- Keeps an encoder's body from turning while its shaft, fixed to a motor's rotor, wobbles slightly. Any twist of the body is a position error.
- Motor side: two posts with M4 threads, on a 76 mm circle, at 0° and 180°.
- Encoder side: two M3 threads on a 47 mm circle, at 90° and 270°, in nearly the same plane.
- The encoder's 20 mm shaft passes through the middle.
- Room: a round cover, 105 mm inside.
- Movement: a few hundredths of a millimetre sideways, once per turn, at up to 4,000 rpm for the motor's whole life. The force on the encoder's small bearings must stay at a few newtons.
- Dry, warm air; 3,000 a year.

The body must be free along both cross directions and stiff in rotation. Two crossed pairs of leaves do this in one flat piece, laser-cut from 0.5 mm hard 301 strip.

The leaves form a rectangle, 76 × 47 mm on their middle lines. The posts hold the middles of the short sides and the encoder holds the middles of the long ones. A rigid cross with 6 mm spokes ties the four corners. Sideways movement bends the leaves, while a twist can only stretch them.

Each leaf is 1 mm wide, with free lengths of about 16 and 28 mm. From 4 × 12EI / L³ that gives roughly 90 N/mm along the posts and 17 N/mm across. A wobble of 0.03 mm then costs about 3 N.

The 24 mm hole clears the shaft by 2 mm. Corners are rounded to 1 mm, because the leaves flex on every turn.

The model, in CadQuery:

```python
"""Torque arm. A cross carries two pairs of leaves: those at the posts give along x, those at the encoder along y, and a turn only stretches them."""

import math
import cadquery as cq

CLEAR = {3: 3.4, 4: 4.5, 5: 5.5, 8: 9, 12: 14}
POST_CIRCLE = 76
ARM_SCREW = 4
ENCODER_FIX, ENCODER_FIX_CIRCLE = 3, 47
ARM_T, ARM_LEAF, ARM_SPOKE, ARM_EYE, ARM_R = 0.5, 1, 6, 8.5, 1
ARM_OD, ARM_ID = 35, 24


def polar(radius, degrees):
    return radius * math.cos(math.radians(degrees)), radius * math.sin(math.radians(degrees))


def circle_of(diameter, count, start=0):
    return [polar(diameter / 2, start + 360 / count * k) for k in range(count)]


POSTS = circle_of(POST_CIRCLE, 2)
ENCODER_FIXES = circle_of(ENCODER_FIX_CIRCLE, 2, 90)

slant = math.degrees(math.atan2(ENCODER_FIX_CIRCLE, POST_CIRCLE))
spoke_length = math.hypot(POST_CIRCLE, ENCODER_FIX_CIRCLE) + ARM_SPOKE

arm = (
    cq.Workplane("XY")
    .rect(POST_CIRCLE + ARM_LEAF, ENCODER_FIX_CIRCLE + ARM_LEAF)
    .rect(POST_CIRCLE - ARM_LEAF, ENCODER_FIX_CIRCLE - ARM_LEAF)
    .extrude(ARM_T)
)
for side in (1, -1):
    arm = arm.union(cq.Workplane("XY").slot2D(spoke_length, ARM_SPOKE, side * slant).extrude(ARM_T))
arm = arm.union(cq.Workplane("XY").circle(ARM_OD / 2).extrude(ARM_T))
arm = arm.union(cq.Workplane("XY").pushPoints(POSTS + ENCODER_FIXES).circle(ARM_EYE / 2).extrude(ARM_T))

# The kinks all lie on or within the frame; the smooth joints at the spoke ends lie outside it
frame_x, frame_y = POST_CIRCLE / 2 + ARM_LEAF, ENCODER_FIX_CIRCLE / 2 + ARM_LEAF
arm = (
    arm.edges("|Z")
    .edges(cq.selectors.BoxSelector((-frame_x, -frame_y, -ARM_T), (frame_x, frame_y, 2 * ARM_T)))
    .fillet(ARM_R)
)

arm = (
    arm.faces(">Z")
    .workplane(origin=(0, 0, 0))
    .hole(ARM_ID)
    .pushPoints(POSTS)
    .hole(CLEAR[ARM_SCREW])
    .pushPoints(ENCODER_FIXES)
    .hole(CLEAR[ENCODER_FIX])
)

result = arm
```
